If a robot's lift runs too far down, its carriage must land on something solid and not on a spinning pulley. Design that landing.

Datum: the axis of the Ø16 quill, which slides and turns through the middle.

- Support: three M4 spacers, 20 mm high, at 25 mm radius: one in front, one at each side. None can stand behind, where belts run.
- Beneath: the pulley, its top 2.5 mm below the spacers' top.
- Behind: a Ø12 ball screw, 36 mm from the axis.
- Round the front and sides: the robot's cover, its inside 32.9 mm from the axis at this height.
- Above: a rubber ring, 37 mm outside, 25 mm inside and 4 mm thick, to be bonded on. The carriage meets it squarely.

The motor can press with 450 N, and the carriage and load add 37 N. A landing at full speed hits harder and will be tested. The air is dry, with some belt dust. Quantity: 1,200 a year.

This is a flat bridge on three posts, so it is laser-cut and needs no other machining. I use 304 stainless, 4.76 mm thick, which needs no coating.

The load is centred on the line between the two side posts, so the plate works as a beam 50 mm long. Each side post takes about 245 N. Less the rubber ring's own spread, the moment at the middle is 245×15 ≈ 3.7 N m. The section there, less the quill's hole and the front screw's hole, is 28.5 mm wide: 3,700/(28.5×4.76²/6) ≈ 34 MPa. That leaves a good margin for a landing that is harder or off centre.

The outline is a circle of 32 mm radius, which puts metal around the post holes and clears the cover by 0.9 mm. A full circle would run into the ball screw, whose near side is 30 mm from the axis, so the rear is cut straight at 19 mm. The 18 mm hole leaves the quill 1 mm all round.

The model, in CadQuery:

```python
"""Lift stop plate."""

import math
import cadquery as cq

# the plate itself is drawn about the quill's axis
CLEAR = {3: 3.4, 4: 4.5, 5: 5.5, 6: 6.6, 8: 9, 10: 11}


def polar(r, angle):
    turn = math.radians(angle)
    return (r * math.cos(turn), r * math.sin(turn))


BLOCK = dict(r=30)
LIFT_STOP = dict(t=4.76, rear=-19, bore=18, posts=[polar(25, turn) for turn in (-90, 0, 90)])  # a bridge over the pulley


def lift_stop():
    s = LIFT_STOP
    r = BLOCK["r"] + 2
    half = math.sqrt(r**2 - s["rear"] ** 2)
    return (
        cq.Workplane("XY")
        .moveTo(s["rear"], -half)
        .threePointArc((r, 0), (s["rear"], half))
        .close()
        .extrude(s["t"])
        .edges("|Z")
        .fillet(3)
        .faces(">Z")
        .workplane(origin=(0, 0, 0))
        .hole(s["bore"])
        .faces(">Z")
        .workplane(origin=(0, 0, 0))
        .pushPoints(s["posts"])
        .hole(CLEAR[4])
    )


result = lift_stop()
```
